The rear rotors of a VTOL drone tilt through 90 degrees. Needed: the moving piece that carries one motor about its tilt axis.

- Datum: the pivot axis, y along it; at rest the motor hangs downward, toward -z.
- At y = 18 a servo's disc horn presents four M2 threads on a 12 mm circle.
- On the other side a pivot pin with a 4.97 mm pilot and two M2 screws, 10 mm apart, is fixed to this part. It runs in a bearing whose housing ends at y = -17.5.
- The fixed fork between them reaches 16.5 mm from the pivot.
- Two 3 mm stop dowels stand out of the bearing's housing to y = -20.5, 11.5 mm from the pivot, at 43.5 degrees to either side of the part's end positions.
- Motor: four M3 threads on a 19 mm circle, with a shaft end in the middle. Its thrust of 13 N should not load the servo.
- A stalled servo gives 0.9 N m against a stop.
- Outdoors; 200 a year.

The motor needs support on both sides of the fork, so the cradle is a U. Cut by laser from 2.5 mm sheet and bent twice, it wastes far less than milling. I choose 5052-H32, because it takes an inside radius of 2.5 mm without cracking.

The motor's centre lies straight below the pivot, so thrust passes through the axis and the servo turns only weight and inertia. But the horn is one of the cradle's two supports, so the servo's output bearing takes about half the thrust, 6.5 N, as a side load: the need is met for torque only. That load is small, as at stall the servo's last gear, under 12 mm across, presses on its bearings with over 150 N. To meet the need in full, the fork must get a second bearing, outside the horn's cheek, and that cheek a pin that runs in it. The platform's inner face is 18.5 mm from the pivot. That lets the motor's screws pass the fork with about 1 mm to spare, provided they have button heads, 1.65 mm high. Cap heads, 3 mm high, would strike it.

Each cheek is a 12 mm leg with a 9 mm radius round the pivot. The leg's edge meets a dowel 2.8 degrees beyond either end of the range. A stalled servo then twists the 12 x 2.5 mm bends with 0.9 N m, about 40 MPa of shear, which the alloy bears easily.

The pin's hole is reamed to 5.0 mm after bending, so both cheeks share one axis.

The model, in CadQuery:

```python
"""Rear cradle."""

import cadquery as cq

M3_CLEAR = 3.4
REAR = dict(half=18, reach=-18.5, motor_circle=19, disc=15)
HORN_CIRCLE = 12
HORN_HOLE = 2.2
CRADLE_T, CRADLE_R, LEG_W, CHEEK_R, SHAFT_HOLE = 2.5, 2.5, 12, 9, 9
PIN_SEAT = 5
PIN_CIRCLE = 10


def strap_block(half, bottom, radius):
    """A block from the pivot's height down to bottom, rounded at its lower bends."""
    return (
        cq.Workplane("XY", origin=(0, 0, bottom))
        .box(LEG_W, 2 * half, -bottom, centered=(True, True, False))
        .edges("|X and <Z")
        .fillet(radius)
    )


def cradle_web(unit):
    """The motor's platform."""
    return (
        cq.Workplane("XY", origin=(0, 0, unit["reach"] - CRADLE_T))
        .circle(unit["disc"])
        .extrude(CRADLE_T)
    )


def cradle_cheek(y):
    """A cheek about the pivot, from y towards -y."""
    return cq.Workplane("XZ", origin=(0, y, 0)).circle(CHEEK_R).extrude(CRADLE_T)


unit = REAR

half, reach = unit["half"], unit["reach"]
outer = half + CRADLE_T

# the bent strap: two legs and the strip between them
piece = strap_block(outer, reach - CRADLE_T, CRADLE_R + CRADLE_T).cut(
    strap_block(half, reach, CRADLE_R)
)
piece = piece.union(cradle_web(unit)).union(cradle_cheek(outer)).union(cradle_cheek(-half))

shaft_hole = (
    cq.Workplane("XY", origin=(0, 0, reach - CRADLE_T))
    .circle(SHAFT_HOLE / 2)
    .extrude(CRADLE_T)
)
motor_holes = (  # the motor's four M3
    cq.Workplane("XY", origin=(0, 0, reach - CRADLE_T))
    .polarArray(unit["motor_circle"] / 2, 45, 360, 4)
    .circle(M3_CLEAR / 2)
    .extrude(CRADLE_T)
)
pivot_holes = cq.Workplane("XZ").circle(PIN_SEAT / 2).extrude(outer, both=True)
horn_holes = (
    cq.Workplane("XZ", origin=(0, outer, 0))
    .polarArray(HORN_CIRCLE / 2, 45, 360, 4)
    .circle(HORN_HOLE / 2)
    .extrude(CRADLE_T)
)
pin_holes = (  # M2
    cq.Workplane("XZ", origin=(0, -half, 0))
    .pushPoints([(-PIN_CIRCLE / 2, 0), (PIN_CIRCLE / 2, 0)])
    .circle(2 / 2)
    .extrude(CRADLE_T)
)

result = (
    piece.cut(shaft_hole)
    .cut(motor_holes)
    .cut(pivot_holes)
    .cut(horn_holes)
    .cut(pin_holes)
)
```
